The drive cube of a toy robot has a housing in two pieces, parted at mid-height; this is one of them. Both should come from one mould. Datum: the cube's centre, x along the wheel axle, z away from the parting, in mm.

- Outside: 40 x 40 x 40 for the pair, since other cubes join at that pitch.
- Round coupling faces close the +z side and, shared by both pieces, the +y and -y sides. Each is 35.2 across and 0.8 thick at its rim, with its back bevelled to 30 across at 1.7 deep. Its four ears reach 14.1 from its centre in both directions and lie 1.7 to 2.9 deep.
- A gearbox inside reaches x = ±18.35 and backs the +z face's ears at z = 17. Its collars, 9.4 across, lie on the x axis and run out to x = ±20. Each carries 15 N when a child leans on the robot.
- Hand assembly with screwdrivers; it can be opened again.
- 20,000 pieces a year.

One mould for both halves means the piece must fit its own copy turned over. Two opposite corners therefore carry screw heads and the other two carry blind pilots, so each head meets a pilot. Screws of 1.7 x 18 mm seat 12 mm above the parting and reach 6 mm into the other half. A tongue 1.2 mm high on each head post cups the post it meets and lines the halves up.

It is injection moulded in ABS, with 1.5 mm side walls and 0.5° of draft. The faces drop into openings of 35.4 mm. Ribs 1.1 to 1.2 mm thick form slots for the side faces' ears and stops for those of the +z face, which the gearbox backs. Closing the shell so traps the faces without screws.

Half-round seats of 9.45 mm in the x walls hold the gearbox collars. At 15 N the pressure is 15 / (9.4 x 1.5) = 1.1 MPa, which ABS carries easily.

CAD program (CadQuery, mm):

```python
"""Drive shell."""

import math
import cadquery as cq

MODULE = 40
HALF = MODULE / 2
WALL = 1.5
INSIDE = HALF - WALL
DRAFT = 0.5
EDGE_R = 0.6
RIB = 1.1
SLIP = 0.05
PILOT_D, PILOT_DEPTH, CLEAR_D, COUNTERBORE_D = 1.3, 6.5, 1.9, 3.4
HEAD_POST_R, PILOT_POST_R = 2.6, 1.9
CUBE_HEAD_SEAT = 12
TONGUE_R, TONGUE_H, TONGUE_ANGLE = 1.7, 1.2, 80
CORNER = 17
OPENING_R = 17.7
FACE_T = 1.7
FACE_LAND = 0.8
FACE_BACK_R = 15
EAR, EAR_BACK = 14.1, 2.9
EAR_STOP = EAR + 0.15
WING_FROM, WING_TIP, WING_FACE = 12, 10.5, HALF - EAR_BACK - 0.1
SEAT, STACK_PLAY = 16, 0.3  # their sum is the height at which the stops for the +z face's ears end
CARRIER_COLLAR_R = 4.7


def four(x, y):
    return [(x, y), (-x, y), (-x, -y), (x, -y)]


def polar(r, angle):
    return r * math.cos(math.radians(angle)), r * math.sin(math.radians(angle))


def copies(places, shape):
    return cq.Workplane("XY").pushPoints(places).eachpoint(lambda loc: shape.moved(loc))


def pins(places, r, root, tip, draft=DRAFT):
    """Round pins of radius r at the height root, narrowing toward the height tip by the draft."""
    height = abs(tip - root)
    end_r = r - height * math.tan(math.radians(draft))
    up = cq.Vector(0, 0, math.copysign(1, tip - root))
    return copies(places, cq.Solid.makeCone(r, end_r, height, cq.Vector(0, 0, root), up))


def rounded_square(size, r):
    return cq.Sketch().rect(size, size).vertices().fillet(r)


def quartered(x0, x1, y0, y1, root, tip):
    """A drafted rectangular rib and its mirror images in both axes."""
    return (
        cq.Workplane("XY", origin=(0, 0, root))
        .pushPoints(four((x0 + x1) / 2, (y0 + y1) / 2))
        .rect(x1 - x0, y1 - y0)
        .extrude(tip - root, taper=DRAFT)
    )


def cored(places, d, mouth, end):
    """Holes that a tapered pin forms; d is their diameter at the narrow end."""
    lean = abs(mouth - end) * math.tan(math.radians(DRAFT))
    return pins(places, d / 2 + lean, mouth, end)


def side_opening():
    """Seat of a coupling face in the +y wall: it follows the face's bevelled back past the corner posts."""
    back = HALF - FACE_T - 0.3
    seat = (
        cq.Workplane("XY")
        .center(0, (back + MODULE) / 2)
        .rect(2 * (FACE_BACK_R + 0.4), MODULE - back)
        .extrude(HALF, taper=DRAFT)
        .intersect(cq.Workplane("XZ").circle(OPENING_R).extrude(MODULE, both=True))
    )
    bevel = (
        cq.Workplane("XY")
        .polyline([
            (0, HALF - FACE_T - 0.1),
            (FACE_BACK_R, HALF - FACE_T - 0.1),
            (OPENING_R, HALF - FACE_LAND - 0.07),
            (OPENING_R, HALF + 1),
            (0, HALF + 1),
        ])
        .close()
        .revolve(360, (0, 0, 0), (0, 1, 0))
    )
    return seat.union(bevel)


def post_sector(place, r0, r1, angle, tip, draft=0):
    """A sector round a corner post, on the side toward the cube's middle."""
    x, y = place
    lean = abs(tip) * math.tan(math.radians(draft))
    ring = (
        cq.Workplane("XZ")
        .polyline([(r0, 0), (r1, 0), (r1 - lean, tip), (r0 + lean, tip)])
        .close()
        .revolve(360, (0, 0, 0), (0, 1, 0))
    )
    wedge = (
        cq.Workplane("XY")
        .polyline([(0, 0), polar(2 * r1, -angle / 2), polar(2 * r1, angle / 2)])
        .close()
        .extrude(tip, taper=draft)
    )
    return (
        ring.intersect(wedge)
        .rotate((0, 0, 0), (0, 0, 1), math.degrees(math.atan2(-y, -x)))
        .translate((x, y, 0))
    )


CORNERS = four(CORNER, CORNER)
DRIVE_HEADS, DRIVE_PILOTS = CORNERS[1::2], CORNERS[::2]
CEILING = HALF - FACE_T

# Half a cube, split at z = 0
part = (
    cq.Workplane("XY")
    .placeSketch(rounded_square(MODULE, EDGE_R))
    .extrude(HALF, taper=DRAFT)
    .faces(">Z")
    .edges()
    .fillet(EDGE_R / 2)
)

# The room inside leaves a post in each corner
head_post = (
    cq.Workplane("XY")
    .placeSketch(rounded_square(4 * HEAD_POST_R, HEAD_POST_R))
    .extrude(CEILING, taper=-DRAFT)
    .val()
)
head_centers = four(CORNER + HEAD_POST_R, CORNER + HEAD_POST_R)[1::2]
pilot_corners = (
    cq.Workplane("XY")
    .pushPoints([(x * 1.25, y * 1.25) for x, y in DRIVE_PILOTS])
    .rect(CORNER / 2, CORNER / 2)
    .extrude(CEILING)
)
room = (
    cq.Workplane("XY")
    .rect(2 * INSIDE, 2 * INSIDE)
    .extrude(CEILING, taper=DRAFT)
    .cut(copies(head_centers, head_post))
    .cut(pins(DRIVE_PILOTS, PILOT_POST_R, 0, CEILING, -DRAFT))
    .cut(pilot_corners)
)
part = part.cut(room)

# A round opening on top and half openings in two sides
part = part.cut(cq.Workplane("XY").circle(OPENING_R).extrude(HALF))
opening = side_opening()
part = part.cut(opening).cut(opening.rotate((0, 0, 0), (0, 0, 1), 180))

# Slots and stops for the faces' ears
stops = quartered(WING_FROM, WING_FROM + RIB, EAR_STOP, WING_FACE, CEILING, SEAT + STACK_PLAY)
part = (
    part.union(stops)
    .union(quartered(WING_FROM, CORNER - 1.2, WING_FACE - RIB - 0.1, WING_FACE, CEILING, WING_TIP))
    .union(quartered(WING_FROM, WING_FROM + RIB, WING_FACE - 0.5, INSIDE + 0.3, CEILING, EAR_STOP))
    .union(stops.rotate((0, 0, 0), (0, 0, 1), 90))
)

# A tongue on each head post cups the rebated end of the other half's post
for place in DRIVE_HEADS:
    part = part.union(post_sector(place, TONGUE_R, HEAD_POST_R, TONGUE_ANGLE, -TONGUE_H, draft=5))
for place in DRIVE_PILOTS:
    part = part.cut(post_sector(place, TONGUE_R - SLIP, HEAD_POST_R, TONGUE_ANGLE + 12, TONGUE_H + 0.1))

# Screw holes: counterbored for the heads, blind where the tips bite
part = (
    part.cut(cored(DRIVE_HEADS, COUNTERBORE_D, HALF, CUBE_HEAD_SEAT))
    .cut(cored(DRIVE_HEADS, CLEAR_D - 0.1, 0, CUBE_HEAD_SEAT))
    .cut(pins(DRIVE_PILOTS, PILOT_D / 2 + 0.03, 0, PILOT_DEPTH))
)

# seats of the carrier's collars
part = part.cut(cq.Workplane("YZ").circle(CARRIER_COLLAR_R + SLIP / 2).extrude(HALF, both=True))

result = part
```
